Between the two tiers of a small picking shelf, something has to hold up the upper frame at each of its four corners. That makes 1,200 pieces a year.

Both frames are welded from 30 mm square mild steel tube with 1.5 mm walls. The lower frame's top is 155 mm under the upper one's underside. The piece stands upright between them and is welded at both ends; its middle lies 4 mm inward, both ways, from where the frame tubes' centrelines meet. It mustn't stand outside the frames, where sleeves and packaging would catch.

The upper frame is open and weighs about 4 kg. Someone may lean on it with 300 N from the side; let one corner bear all of that. The finished shelf is painted.

I use a plain length of 30 x 30 x 1.5 mm square tube, the stock that the frames are made of. One saw then serves the whole shelf, and equal walls weld without burning through.

The length is 155 mm, the full gap, with square ends that sit flat on both frames. The tube reaches 15 mm from its middle. As it stands 4 mm inward, its faces stay 4 mm inside the frames' outer faces, with a small step there for the weld.

The push can land as high as the upper frame's top edge, 30 mm above the post. If one post takes the whole 300 N as a cantilever, the moment at its foot is 300 × 0.185 = 56 Nm. On a section modulus of about 1,460 mm³ that gives some 38 MPa, far below the steel's 235 MPa. A smaller tube would carry it too, but would add a second stock size to save very little steel. The post has no holes.

The part in FreeCAD (millimetres):

```python
"""Corner post. It is drawn lying along x, with the origin in its middle; in the shelf it stands upright."""

import FreeCAD as App
import Part
from FreeCAD import Vector

TUBE, TUBE_WALL, TUBE_R = 30, 1.5, 3
TIER_Z = (763, 948)
length = TIER_Z[1] - TIER_Z[0] - TUBE


def rounded_bar(size, radius):
    """Square bar along x, centred on the origin, with rounded long edges."""
    bar = Part.makeBox(length, size, size, Vector(-length / 2, -size / 2, -size / 2))
    long_edges = [e for e in bar.Edges if abs(e.tangentAt(e.FirstParameter).x) > 0.9]
    return bar.makeFillet(radius, long_edges)


tube = rounded_bar(TUBE, TUBE_R).cut(rounded_bar(TUBE - 2 * TUBE_WALL, TUBE_R - TUBE_WALL))

result = tube
Part.show(result)
```
